We need a cover for the left side, roof and right side of a benchtop vacuum drying oven, 1,000 a year, to keep hands from mains parts and spills out of the cabinet, and to come off for service. It closes round a front frame, a base and a rear cover, each 708.6 mm wide; frame and rear cover rise 509.8 mm above the base's underside, and their outer faces are 458 mm apart. Measured back from the frame's face and up from the base's underside, 4.2 mm screws enter these neighbours on each side at (10, 195.5), (10, 480.5), (98, 10), (338, 10), (448, 30.5), (448, 255.5) and (448, 480.5) mm, and an earth terminal sits under the roof, 85 mm from the left and 35 mm from the rear, in a laboratory where surfaces are wiped with alcohol.

Spills land on the roof, so roof and sides are one piece with no seam or screw on top. It is 1.2 mm DC01 steel, cut flat by laser and folded twice to an inverted U, then powder coated against wiping. The earth terminal is stud-welded under the roof before coating, and its tab is masked, so that the earth lead meets bare metal.

Outside it measures 711 × 511 × 458 mm. The 708.6 mm between its sides equals the width of frame, base and rear cover, so the sides lie flat on their flanges and the screws pull against solid backing. The bends have an inside radius of 1.2 mm, one sheet thickness.

The bottom is open. With the screws out, the cover lifts straight up, its earth lead is pulled off, and the inside of the cabinet can be reached. It weighs about 7.5 kg (1,733 × 458 × 1.2 mm at 7.85 g/cm³), which one person can handle.

Each side has seven 4.8 mm holes, which clear the 4.2 mm screws by 0.3 mm all round. The threads are in the neighbours.

The part in CadQuery (millimetres):

```python
"""Wrapper."""

import cadquery as cq

WIDTH, HEIGHT, FOOT_H = 711, 511, 30
FRAME_Y, REAR_Y = 62, 520  # front frame and rear cover, behind the door's face
T = 1.2
CZ = FOOT_H + HEIGHT / 2
CLEAR = 4.8
WRAPPER_SCREWS = [(FRAME_Y + 10, CZ - 60), (FRAME_Y + 10, CZ + 225), (160, FOOT_H + 10), (400, FOOT_H + 10)]
COVER_SCREWS = [(REAR_Y - 10, CZ + z) for z in (-225, 0, 225)]


def block(w, h, r, length):
    """A block standing on y = 0 with its two upper corners rounded, running to -z."""
    return (
        cq.Workplane("XY", origin=(0, 0, -length))
        .box(w, h, length, centered=(True, False, False))
        .edges("|Z and >Y")
        .fillet(r)
    )


def pierce(body, places, d):
    """Holes through both side walls, where the fasteners pass."""
    holes = (
        cq.Workplane("YZ")
        .pushPoints([(z - FOOT_H, FRAME_Y - y) for y, z in places])
        .circle(d / 2)
        .extrude(WIDTH, both=True)
    )
    return body.cut(holes)


length = REAR_Y - FRAME_Y
wrapper = block(WIDTH, HEIGHT, 2 * T, length).cut(block(WIDTH - 2 * T, HEIGHT - T, T, length))

result = pierce(wrapper, WRAPPER_SCREWS + COVER_SCREWS, CLEAR)
```
